This is the housing of the outlet valve under a spray tank. It must come out by hand for cleaning. Heights are from the tank boss's lower face.

The boss has an M36 × 2 thread from 3.5 to 13.2 mm up, below it a 36.4 mm mouth for a 33 × 2 O-ring. Inside the housing a poppet, 18 mm across with a 10.5 × 2 O-ring under its head, closes downward and lifts 5 mm. A spring presses it down with 15 to 19 N and braces itself on a strainer above, whose flange is 28 mm across, 2 mm thick and slit into four springy parts; the housing must hold that strainer, so the valve is one unit when it is out.

From below, a bought hose cartridge needs a seat 18 mm across and 12 mm deep. The hose's 12 mm stem passes through it to lift the poppet. Up to 15 mm is free under the boss. Farm chemicals; 1,500 a year.

Acetal is slippery, springy and at home in water. With an outside thread and an undercut inside, a mould would need moving cores, so for 1,500 a year I turn it from bar in two set-ups.

A 48 mm head, 6 mm thick, gives fingers a grip. Above it a 33.2 mm neck squeezes the O-ring to 1.6 mm in the boss's mouth, by 20 %. The M36 thread follows.

The bore steps from the 18 mm cartridge seat to a 12.1 mm port for the stem. A 45° cone then opens to 16.5 mm. The poppet's O-ring seals on the cone, and its 18 mm head comes to rest on the flat around it.

The strainer's flange drops into a 28.3 mm recess under a 26.7 mm lip. It snaps past by 0.65 mm on each side and then takes the spring's push. The wall outside this recess is still about 2.6 mm at the thread's root.

The part in OpenSCAD (millimetres):

```openscad
// Valve body.

$fn = 96;

LEAD_IN = 0.5;
OUTLET_D = 36;
VALVE_D = 48;
VALVE_HEAD = 6;
VALVE_SEAT = 19;
VALVE_H = 22.5;
VALVE_PORT = 12.1;
VALVE_CONE = 2.2;
VALVE_NECK = 33.2;
VALVE_NECK_L = 3;
CARTRIDGE_D = 18;  // seat of a push-in cartridge for the rigid 12 mm stem of the plug-in elbow on the pump's hose
CARTRIDGE_L = 12;
CAGE_BORE = 28.3;
CAGE_GROOVE = 2.15;  // the strainer's flange snaps 0.65 deep under a lip in the valve body
CAGE_LIP = 26.7;
CAGE_RAMP = 1;

// Screwed into the boss by its knurled head; the knurl is left smooth here.
// Z = 0 is the head's underside, 6 mm below the boss's lower face.
module valve_body() {
    r = VALVE_D / 2;
    neck = VALVE_NECK / 2;
    thread = OUTLET_D / 2;
    cage = CAGE_BORE / 2;
    lip = CAGE_LIP / 2;
    port = VALVE_PORT / 2;
    seat = CARTRIDGE_D / 2;

    outside = [
        [r - 1, 0],
        [r, 1],
        [r, VALVE_HEAD],
        [neck, VALVE_HEAD],
        [neck, VALVE_HEAD + VALVE_NECK_L],
        [thread, VALVE_HEAD + VALVE_NECK_L],
        [thread, VALVE_H - 1],
        [thread - 1, VALVE_H]
    ];
    catch = [
        [cage, VALVE_H],
        [lip, VALVE_H - CAGE_RAMP],
        [lip, VALVE_SEAT + CAGE_GROOVE],
        [cage, VALVE_SEAT + CAGE_GROOVE],
        [cage, VALVE_SEAT]
    ];
    inside = [
        [port + VALVE_CONE, VALVE_SEAT],
        [port, VALVE_SEAT - VALVE_CONE],
        [port, CARTRIDGE_L],
        [seat, CARTRIDGE_L],
        [seat, LEAD_IN],
        [seat + LEAD_IN, 0]
    ];

    rotate_extrude()
        polygon(concat(outside, catch, inside));
}

valve_body();
```
